- Purpose: spreads vacuum from a gripper's block to a field of suction cells that lifts 10 kg cartons, 400 x 300 mm on top.
- Datum: centre of the block's lower face.
- Block: 100 x 104 mm; vacuum ports of 10 mm at (±30, 0), each with an O-ring in the block; M5 threads at (±43, ±30).
- Below: a sheet of 300 x 140 mm with 36 small orifices, nine by four at 30 mm pitch, centred. Its M3 screws are at (±140, ±61) and (±45, ±61).
- The sheet must lie flat, and every orifice must be fed.
- Load: 410 N of pull, spread over the sheet.
- Mass counts, since the arm carries it. Room air, card dust.
- 1,000 a year.

Flatness, threads and low mass point to aluminium, and I mill the plate from 6061-T6. It matches the sheet at 300 x 140 mm and is 11 mm thick.

Four channels, 12 mm wide and 5.5 mm deep, run along the four rows of orifices. Two cross channels join them at the ports, so either port can feed all 36 cells. The sheet closes the channels, which saves a second plate or long drilled ways.

Beyond the block the plate sticks out 100 mm. Its share of the pull is 137 N, which bends it with 6.8 Nm. Counting only the 5.5 mm floor, that gives 6,800 / 706 = 10 MPa, so the channels don't weaken it seriously.

The M5 heads are sunk 6.5 mm, clear of the sheet, and sit on the lands between channels. The M3 threads are blind, so no air leaks in through them.

The part in build123d (millimetres):

```python
"""Suction plate, drawn upside down: z = 0 is the face on the block, and Z points down to the sheet."""

import math
from collections import namedtuple
from build123d import *

LEAD_IN = 0.5
PLATE, PLATE_CORNER = (300, 140, 11), 8
CELL_PITCH = 30
CELL_COUNT = (9, 4)
CHANNEL_WIDTH, CHANNEL_DEPTH, PORT_X, PORT_D = 12, 5.5, 30, 10


def sin(degrees):
    return math.sin(math.radians(degrees))


def cos(degrees):
    return math.cos(math.radians(degrees))


def tan(degrees):
    return math.tan(math.radians(degrees))


def polar(radius, degrees):
    return radius * cos(degrees), radius * sin(degrees)


def circle_of(pcd, count, first=0):
    return [polar(pcd / 2, first + 360 * k / count) for k in range(count)]


def corners_of(length, width):
    return [(sx * length / 2, sy * width / 2) for sx, sy in ((1, 1), (-1, 1), (-1, -1), (1, -1))]


def half_section(points):
    """Half section of a round piece from corners (radius, z). A third value is a chamfer there or, if negative, a fillet."""
    with BuildSketch() as sketch:
        with BuildLine():
            Polyline([p[:2] for p in points], close=True)
        make_face()
        for r, z, edge in (p for p in points if len(p) == 3):
            corner = sketch.vertices().sort_by_distance((r, z, 0))[0]
            chamfer(corner, edge) if edge > 0 else fillet(corner, -edge)
    return sketch.face()


def turned(points, at=Plane.XY):
    """A solid of revolution about the normal of a plane."""
    with BuildPart() as part:
        revolve(Plane.XZ * half_section(points), Axis.Z)
    return at * part.solid()


def ring_section(bore, outside, low, high):
    return [(bore / 2, low), (outside / 2, low), (outside / 2, high), (bore / 2, high)]


Cut = namedtuple("Cut", "kind plane points d depth inner pitch", defaults=[0, 0])
PITCH = {3: 0.5, 4: 0.7, 5: 0.8, 6: 1, 9.73: 0.907, 10: 1.5}  # 9.73 is G1/8
BACK_FACE_HEIGHT = 6


def holes(plane, points, d, depth):
    return Cut("drill", plane, points, d, depth)


def counterbores(plane, points, d, depth):
    return Cut("flat", plane, points, d, depth)


def tapped(plane, points, d, depth, pitch=None):
    return Cut("tap", plane, points, d, depth, pitch=pitch or PITCH[d])


def slot(plane, ends, width, depth):
    return Cut("slot", plane, ends, width, depth)


def clearance(screw):
    return {3: 3.4, 4: 4.5, 5: 5.5, 6: 6.6, 10: 11}[screw]


def pilot_hole(cut):
    """Diameter and depth of the drilled hole under a feature."""
    if cut.kind == "tap":
        return round(cut.d - cut.pitch, 1), cut.depth + 2 * cut.pitch
    return (cut.d - 0.2, cut.depth + (not cut.inner)) if cut.kind == "ream" else (cut.d, cut.depth)


def removed_by(*cuts):
    """The solids that machined features take away."""
    solids = []
    for cut in cuts:
        r, low = cut.d / 2, -cut.depth
        if cut.kind == "slot":
            a, b = (Vector(*p) for p in cut.points)
            with BuildSketch() as outline:
                SlotCenterPoint((a + b) / 2, b, cut.d)
            solids.append(cut.plane * Solid.extrude(outline.face(), (0, 0, low)))
            continue
        if cut.kind in ("drill", "tap", "ream"):
            d, depth = (cut.d, cut.depth) if cut.inner else pilot_hole(cut)
            full = [] if d == cut.d else [(r, low), (d / 2, low)]
            shape = [(0, 0), (r, 0), *full, (d / 2, -depth), (0, -depth - d / 2 * tan(20))]
        elif cut.kind == "seat":
            shape = [(0, LEAD_IN), (r + 2 * LEAD_IN, LEAD_IN), (r, -LEAD_IN), (r, low), (0, low)]
        elif cut.kind == "sink":
            shape = [(0, 1), (r + 1, 1), (0, low)]
        elif cut.kind == "back":
            shape = ring_section(0, cut.d, low - BACK_FACE_HEIGHT, low)
        else:
            shape = ring_section(cut.inner if cut.kind == "groove" else 0, cut.d, low, 0)
        tool = turned(shape)
        solids += [cut.plane.location * Pos(*p) * tool for p in cut.points]
    return solids


PLATE_SCREWS = corners_of(86, 2 * CELL_PITCH)
PLATE_SCREW_SINK = 6.5
PORTS = circle_of(2 * PORT_X, 2)
CELL_ROWS = [(k - (CELL_COUNT[1] - 1) / 2) * CELL_PITCH for k in range(CELL_COUNT[1])]
CELLS = [((k - (CELL_COUNT[0] - 1) / 2) * CELL_PITCH, y) for y in CELL_ROWS for k in range(CELL_COUNT[0])]
SHEET_SCREWS = [*corners_of(280, 122), *corners_of(90, 122)]
PLATE_BOTTOM = Plane.XY.offset(PLATE[2])
PLATE_CUTS = [*(slot(PLATE_BOTTOM, [(CELLS[0][0], y), (CELLS[-1][0], y)], CHANNEL_WIDTH, CHANNEL_DEPTH) for y in CELL_ROWS),
              *(slot(PLATE_BOTTOM, [(x, CELL_ROWS[0]), (x, CELL_ROWS[-1])], CHANNEL_WIDTH - 1, CHANNEL_DEPTH) for x in (-PORT_X, PORT_X)),
              holes(PLATE_BOTTOM, PORTS, PORT_D, PLATE[2] + 0.5), tapped(PLATE_BOTTOM, SHEET_SCREWS, 3, 8),
              counterbores(PLATE_BOTTOM, PLATE_SCREWS, 9.5, PLATE_SCREW_SINK), holes(PLATE_BOTTOM, PLATE_SCREWS, clearance(5), PLATE[2] + 0.5)]
size = PLATE
corner = PLATE_CORNER
cuts = PLATE_CUTS

with BuildPart() as part:
    with BuildSketch():
        RectangleRounded(*size[:2], corner)
    extrude(amount=size[2])
    add(removed_by(*cuts), mode=Mode.SUBTRACT)

result = part.part
```
